The loading table of a glass tempering line stands on two sills, one along each side. x runs from the line's loading end, y from its middle, heights from the floor.

- Levelling feet with studs M20x1.5 stand at x 146 and 2,110, y 948. The studs end at 160.
- Legs 60 x 60 stand at height 160, at x 135 and 2,119, y 955.
- Cross members, 120 wide and from 80 to 160 high, meet the inner face at y 908, centred on x 152 and 2,119.
- On the operator's side a plinth sheet lies at y 988, with holes for M6 at x 760 and 1,610, height 105.
- Worst load: a whole sheet of 215 kg over one leg, 2,110 N.
- Room along the line: x 92 to 2,250.
- 40 a year, two per line, one pattern for both sides.

Each foot stands almost under a leg, at most 11 mm away along the line. The sheet's weight therefore bends the sill by only 2,110 N x 11 mm = 23 N m, which is under 1 N/mm2 even beside the foot's hole. Strength doesn't set the section; the neighbours and the thread do.

- **Section:** S235 hollow section 80 x 80 x 6. It fills the 80 between cross members and plinth sheet, and its top lies level with the cross members at 160.
- **Wall:** 6 mm gives an M20x1.5 stud four turns in the lower wall and four in the upper. Two threads that far apart also hold the stud upright. They must follow one helix, or the stud jams at the upper wall: both are cut in a single stroke, with the feed locked to the spindle's turning and a tap that reaches 90 deep.
- **Length:** 2,153, which leaves 5 to the next frame.
- **Plinth holes:** two M6 threads in one side wall. On the far side of the table they face inward and stay empty, so one pattern serves both sides.

It is sawn, drilled and tapped, which needs no tooling at 40 a year, and painted after welding.

The part in build123d (millimetres):

```python
"""Loading sill.

x runs from the sill's end, which lies at x 92 in the line; y and z run from the middle of its section, 948 from the line's middle and 120 over the floor.
On both sides of the table -y points toward the operator's side.
"""

from build123d import *

SILL = (80, 80, 6)
SILL_Y, SILL_Z = 948, 120
TABLE_SILL_X = (92, 2245)
MAIN_SILL_X = (2250, 13330)
FEET_X = (146, 2110, 2356, 3805, 7450, 7926, 11950, 12985, 13620, 15434)
FOOT_THREAD = 20
LIFTING_D, LIFTING_X = 42, (2400, 4100, 7350, 12200)  # bores for lifting the next frame; none falls on this sill
ENTRY_POST_X = (2460, 2625)
EXIT_POST_X = (11945, 12540)
PANEL_PITCH = 1325
HOOD_SEAMS_X = [ENTRY_POST_X[1] + k * PANEL_PITCH for k in range(5)]
LOADING_SEAMS_X = (780, 1630)
UNLOADING_SEAMS_X = (13745, 14950)
PLINTH_SCREW_Z = 105
PLINTH_SCREWS_X = [x - 20 for x in (*LOADING_SEAMS_X, ENTRY_POST_X[0], *HOOD_SEAMS_X[1:4], EXIT_POST_X[1], UNLOADING_SEAMS_X[0])]
FURNACE_X = 5710
SHELL_HALF = 2150
AXIS_OFF = 45
JACK_X = SHELL_HALF + AXIS_OFF
JACK_Y = 875
JACK_HOLES = [(10, -56), (10, 56)]
Y = Vector(0, 1, 0)
Z = Vector(0, 0, 1)
ON_BASE = (Align.CENTER, Align.CENTER, Align.MIN)


def about(size, middle=0):
    return middle - size / 2, middle + size / 2


def boss(d, points, way, length, mode=Mode.ADD):
    if points:
        with Locations(*[Plane(point, z_dir=way).location for point in points]):
            Cylinder(d / 2, length, align=ON_BASE, mode=mode)


def drill(d, points, way, depth):
    boss(d, points, way, depth, Mode.SUBTRACT)


def hollow_section(section, x):
    """A cold-formed hollow section along x."""
    width, height, wall = section
    with BuildSketch(Plane.YZ.offset(x[0])) as sketch:
        RectangleRounded(width, height, 2 * wall)
        RectangleRounded(width - 2 * wall, height - 2 * wall, wall, mode=Mode.SUBTRACT)
    extrude(sketch.sketch, amount=x[1] - x[0])


span = TABLE_SILL_X
jacks = 0

(start, end), (u, v) = span, JACK_HOLES[1]
with BuildPart() as piece:
    hollow_section(SILL, (0, end - start))
    drill(FOOT_THREAD, [(x - start, 0, -SILL[1] / 2) for x in FEET_X if start < x < end], Z, SILL[1])
    drill(LIFTING_D, [(x - start, -SILL[0] / 2, 0) for x in LIFTING_X if start < x < end], Y, SILL[0])
    if jacks:
        drill(10, [(x - start, jacks * (JACK_Y + v - SILL_Y), SILL[1] / 2) for x in about(2 * (JACK_X - u), FURNACE_X)], -Z, SILL[2])
    if span != MAIN_SILL_X:
        drill(6, [(x - start, -SILL[0] / 2, PLINTH_SCREW_Z - SILL_Z) for x in PLINTH_SCREWS_X if start < x < end], Y, SILL[2])

result = piece.part
```
